This is the visible outer shell of a toy kitten's left hind leg, 100,000 a year. Coordinates are in mm from the hip axis: X to the tail, Y up, Z outward from the kitten's mid-plane.

It closes on an inner shell along a plane that passes Z 44 at the hip and leans out 7° toward the paw. The inner shell's rim has a groove for a lip, which starts 1 mm inside the outline and is 1.35 mm deep. The inner shell's screw tubes end at (0, 0, 42) for a 2.6 mm screw, and at (1, −15, 43) and (−8, −52.5, 46.1) for 2.2 mm screws. The first screw reaches 7.3 mm past its tube's end, the other two 7.5 mm. In the paw a 16 mm roller, 10.4 mm wide, turns on a 2 × 16 mm axle centred at (−5.6, −63.8, 52). A 2.4 mm wide pawl with a 2.6 mm eye pivots at (1.8, −54.8, 52) and must not fall over backward. In line with its eye, a post of the inner shell ends at Z 50.6 and has a 2.6 mm hole for the tip of a pin.

The floor is 72 mm below the hip; the leg swings 10° about a position leaning 5° back. Nothing may pass Z 77. A child may pull the paw outward with 90 N.

The shell must look like a cat's leg, take knocks and hold the roller, so it is moulded in ABS with a 2.2 mm wall. The seam slants with the leg, but the mould opens along the hip axis. All bosses and pins then lie parallel to the roller's axle and need no slides.

Three bosses meet the inner shell's tubes, so no screw shows outside. At the paw about 5 mm of full thread takes the 90 N: 90/(π × 2.2 × 5/2) = 5.2 MPa.

The pawl's pivot is a 2.4 mm pin moulded in one with the shell, which saves a loose part. A peg of the same diameter beside it stops the pawl from falling over. A blind hole takes the axle's outer end.

The sole is open round the roller, with 0.5 mm at its side. The opening leans 3°, because the mould's halves shut on each other there. A 1 mm lip enters the inner shell and keeps the seam flush.

The part in CadQuery (millimetres):

```python
"""Left hind outer."""

import math
import cadquery as cq

WALL = 2.2  # of the shell
DRAFT = 0.6
SHUT_OFF = 3  # the window in the sole leans this much, since the mould's halves shut on each other along its edges
SINK = 0.5  # a skin's widest line lies this far past its parting, which gives the rim its draft
LIP = 1.0
LIP_HIGH = 1.2
REACH = 75  # ribs and bosses run this far along the pull, or until they meet the shell
LARGE = dict(pilot=2.05, clear=2.8, boss=5.2)
SMALL = dict(pilot=1.75, clear=2.4, boss=4.4)
GRID = 56  # spans of the net that a skin is laid through
ENDS = ((3, 24), (-28.5, -62.5))
ROWS = (
    (-15, 19, 19, 17, 13), (-24, 4, 25, 1, 17), (-20, -15, 21, -17, 17), (-12, -28, 20, -34, 14),
    (-13, -40, 16, -49, 14), (-21, -44, 7, -62, 17), (-29, -47.5, -4, -68.5, 19), (-33, -55, -17, -67.5, 13))
PAD, SEAM, TOES, TRACK, STANCE = 35, 44, (-16, -57), 52, 5
SCREWS = ((-8, -52.5), (1, -15))
LEG_FULL, SPLAY, LEG_GAP = 0.05, 7, 0.8
TOE_CLEFT, TOE_DEPTH = 6.8, 2.3  # the two clefts lie this far from the seam
KEY_LONG = 4.5
ROLLER_DROP = 64  # each axle hangs plumb under its leg's axis in mid-swing, so all four rollers stay on the floor
ROLLER = 16
TYRE_WIDE = 3.5
RATCHET_WIDE = 3.4
ROLLER_WIDE = 2 * TYRE_WIDE + RATCHET_WIDE
PAWL_AT, PAWL_TURN, PAWL_PIN, PAWL_WIDE = (10.5, 5), 25, 2.4, 2.4  # from the roller's axle, turned up out of the heel
PAWL_EYE, PAWL_LIFT, PAWL_STOP = 4.8, 12, 2.4  # a tooth lifts the pawl 6 degrees; a peg keeps it from falling over
PIN, AXLE_LONG = 2, 16  # ISO 2338 pins


def polar(r, angle):
    return cq.Vector(r * math.cos(math.radians(angle)), r * math.sin(math.radians(angle)), 0)


def slope(angle):
    return math.tan(math.radians(angle))


def ease(v):
    v = min(max(v, 0), 1)
    return v * v * (3 - 2 * v)


def closed_curve(values):
    """A closed cubic spline through the values, as a function of the turns round it."""
    n, c = len(values), list(values)
    for _ in range(30):
        c = [(6 * values[i] - c[i - 1] - c[(i + 1) % n]) / 4 for i in range(n)]

    def at(turn):
        i, f = math.floor(turn * n), turn * n % 1
        weights = (1 - f) ** 3, 3 * f**3 - 6 * f * f + 4, -3 * f**3 + 3 * f * f + 3 * f + 1, f**3
        return sum(w * c[(i + k - 1) % n] for k, w in enumerate(weights)) / 6
    return at


def surface():
    """The skin over the unit disc, whose edge is the outline: point(p, q, inset) lies that far under it."""
    feet = [complex(*ENDS[0]), *(complex(*r[:2]) for r in ROWS), complex(*ENDS[1]), *(complex(*r[2:4]) for r in ROWS[::-1])]
    outline, height = closed_curve(feet), closed_curve([0, *(r[4] for r in ROWS), 0, *(-r[4] for r in ROWS[::-1])])

    def at(p, q):
        out = math.hypot(p, q)
        k = math.sin(out * math.pi / 2) / (out or 1)
        turn, over = math.acos(min(max(p * k, -1), 1)) / math.tau, math.atan2(math.cos(out * math.pi / 2), q * k)
        a, b, swell = outline(turn), outline(-turn), 1 + LEG_FULL * math.sin(2 * over) ** 2
        spot = (a + b) / 2 + (a - b) / 2 * swell * math.cos(over)
        return cq.Vector(spot.real, spot.imag, height(turn) * swell * math.sin(over) - SINK)

    def normal(p, q, step=0.002):
        return (at(p + step, q) - at(p - step, q)).cross(at(p, q + step) - at(p, q - step)).normalized()

    outward = math.copysign(1, normal(0, 0).z)

    def point(p, q, inset):
        spot = at(p, q) - normal(p, q) * (inset * outward) if inset else at(p, q)
        return cq.Vector(spot.x, spot.y, -SINK) if math.hypot(p, q) > 0.9999 else spot
    return point


def relief(spot):
    """The cleft between two toes, and the splay."""
    away = cq.Vector(spot.x - TOES[0], spot.y - TOES[1], 0)
    cleft = math.exp(-((spot.z - TOE_CLEFT) / (3.3 if spot.z < TOE_CLEFT else 5)) ** 2)
    spot = spot - away * (TOE_DEPTH * cleft * ease((-away.x - 1) / 9) * ease((19 - away.y) / 6) / (away.Length or 1))
    return cq.Vector(spot.x, spot.y, SEAM + spot.z - spot.y * slope(SPLAY))


def dome(inset=0):
    """The solid under the skin, or under the surface that lies inset inside it. relief sculpts each point."""
    point, steps = surface(), [2 * k / GRID - 1 for k in range(GRID + 1)]
    grid = [[relief(point(u * math.sqrt(1 - v * v / 2), v * math.sqrt(1 - u * u / 2), inset)) for v in steps] for u in steps]
    top = cq.Face.makeSplineApprox(grid, tol=0.03, minDeg=3, maxDeg=3)
    base = cq.Face.makeFromWires(top.outerWire())
    return cq.Workplane(obj=cq.Solid.makeSolid(cq.Shell.makeShell([top, base])))


def within(inset):
    """The edge of the parting plane inside an inset of the outline."""
    point, spots = surface(), []
    for k in range(90):
        rim = polar(1, 4 * k)
        s = point(rim.x, rim.y, inset)
        spots.append(relief(cq.Vector(s.x, s.y, 0)))
    return cq.Wire.assembleEdges([cq.Edge.makeSpline(spots, periodic=True)])


def cone(at, d, z0, z1, draft=DRAFT):
    """A round pin along Z, d across at z0, that widens toward z1 by the draft."""
    at, long = cq.Vector(at), abs(z1 - z0)
    base = cq.Plane(origin=(at.x, at.y, z0), xDir=(0.6, 0.8, 0), normal=(0, 0, math.copysign(1, z1 - z0)))
    if draft:
        pin = cq.Solid.makeCone(d / 2, d / 2 + long * slope(draft), long)
    else:
        pin = cq.Solid.makeCylinder(d / 2, long)
    return cq.Workplane(obj=pin.moved(cq.Location(base)))


def beyond(toward):
    """All that lies to one side of the parting plane."""
    return (
        cq.Workplane("XY")
        .box(400, 400, REACH)
        .translate((0, 0, toward * REACH / 2))
        .rotate((0, 0, 0), (1, 0, 0), -SPLAY)
        .translate((0, 0, SEAM))
    )


def screw_boss(at, screw, tip, deep=18):
    """A boss for a thread-forming screw, from its tip to the shell."""
    return (
        cone(at, screw["boss"], tip, tip + REACH)
        .cut(cone(at, screw["pilot"] - deep * slope(DRAFT), tip + deep, tip))
        .cut(cone(at, screw["clear"], tip, tip + 0.5, draft=-45))
    )


def beside(at, turn, x, y):
    """The place x, y from another, in axes turned about Z."""
    return at + polar(x, turn) + polar(y, turn + 90)


axle = polar(ROLLER_DROP, -90 - STANCE)
pawl_pivot = beside(axle, PAWL_TURN, *PAWL_AT)
pawl_stop = beside(pawl_pivot, PAWL_TURN - PAWL_LIFT, -3.8, (PAWL_EYE + PAWL_STOP) / 2)

# Where the inner shell's tubes meet the outer shell's bosses: at the axis, the paw and the thigh.
hub, paw, thigh = PAD + LEG_GAP + KEY_LONG + 1.7, TRACK - ROLLER_WIDE / 2 - 0.7, SEAM - 1

fittings = (
    screw_boss((0, 0), LARGE, hub)
    .union(screw_boss(SCREWS[0], SMALL, paw))
    .union(screw_boss(SCREWS[1], SMALL, thigh))
    .union(cone(axle, 4.4, TRACK + ROLLER_WIDE / 2 + 0.15, REACH))
    .cut(cone(axle, PIN + 0.1, TRACK, TRACK + AXLE_LONG / 2 + 0.1, 0))
    .union(cone(pawl_pivot, 4, TRACK + PAWL_WIDE / 2 + 0.2, REACH))
    .union(cone(pawl_pivot, PAWL_PIN, TRACK - PAWL_WIDE / 2 - 1.7, TRACK + 2, 0))
    .union(cone(pawl_stop, PAWL_STOP, TRACK - PAWL_WIDE / 2, REACH))
)

tongue = cq.Workplane(
    obj=cq.Solid.extrudeLinear(within(WALL - LIP - 0.1), [within(WALL - 0.1)], cq.Vector(0, 0, -LIP_HIGH))
)

# Opens the sole, and widens toward the seam.
half = ROLLER_WIDE / 2 + 0.5
roller_room = cone(axle, ROLLER + 0.8, TRACK + half, TRACK - half, SHUT_OFF)

result = (
    dome()
    .cut(beyond(-1))
    .cut(dome(WALL).cut(fittings))
    .union(tongue)
    .cut(roller_room.cut(fittings))
    .union(fittings.cut(beyond(1)))
)
```
